- Two of these connect a toggle clamp's handle to its base, one on each side. 200,000 are needed a year.
- Pivots: two parallel rivets, 19.5 mm apart, taken as the datum line. Each is fast in the link, in a 6.5 mm hole, and turns in the handle or base.
- The inner face rubs on handle and base, 3 mm from the clamp's centre plane. The outer face must stay within 7 mm of that plane and seats a 10 mm rivet head or a rolled tail.
- Load: 3.5 kN of compression, shared by the pair.
- Room: in the open clamp, another moving plate comes within 14.5 mm of the base rivet's centre.
- Surroundings: indoor workshop, damp, chips, a little oil.

Each link carries 1.75 kN in a straight line between two pins, so a flat strip with round ends is enough. It is stamped from 3 mm S235 and zinc plated. The outer face then lies 6 mm from the clamp's centre plane, inside the 7 mm allowed.

The strip is 15 mm wide. That seats the whole 10 mm rivet head and leaves 4.25 mm of rim around each hole, more than the sheet's thickness, which keeps the rim sound in blanking. The ends reach 7.5 mm from the pins, well short of the passing plate.

Stresses are low: 1,750 / (3 × 6.5) = 90 MPa in bearing and 1,750 / (3 × 15) = 39 MPa along the middle. Over 19.5 mm a strip this thick won't buckle.

The outline is symmetrical end to end and face to face, so the link can't be fitted the wrong way round.

The model, in CadQuery:

```python
"""Link."""

from math import dist
import cadquery as cq

SHEET = 3
EYE_R = 7.5
PIVOT_D = 6.5
C = (23.4, 36.9)
D = (40.5, 27.5)

link = (
    cq.Workplane("XY")
    .slot2D(dist(C, D) + 2 * EYE_R, 2 * EYE_R)
    .extrude(SHEET / 2, both=True)
    .cut(
        cq.Workplane("XY")
        .pushPoints([(-dist(C, D) / 2, 0), (dist(C, D) / 2, 0)])
        .circle(PIVOT_D / 2)
        .extrude(SHEET, both=True)
    )
)

result = link
```
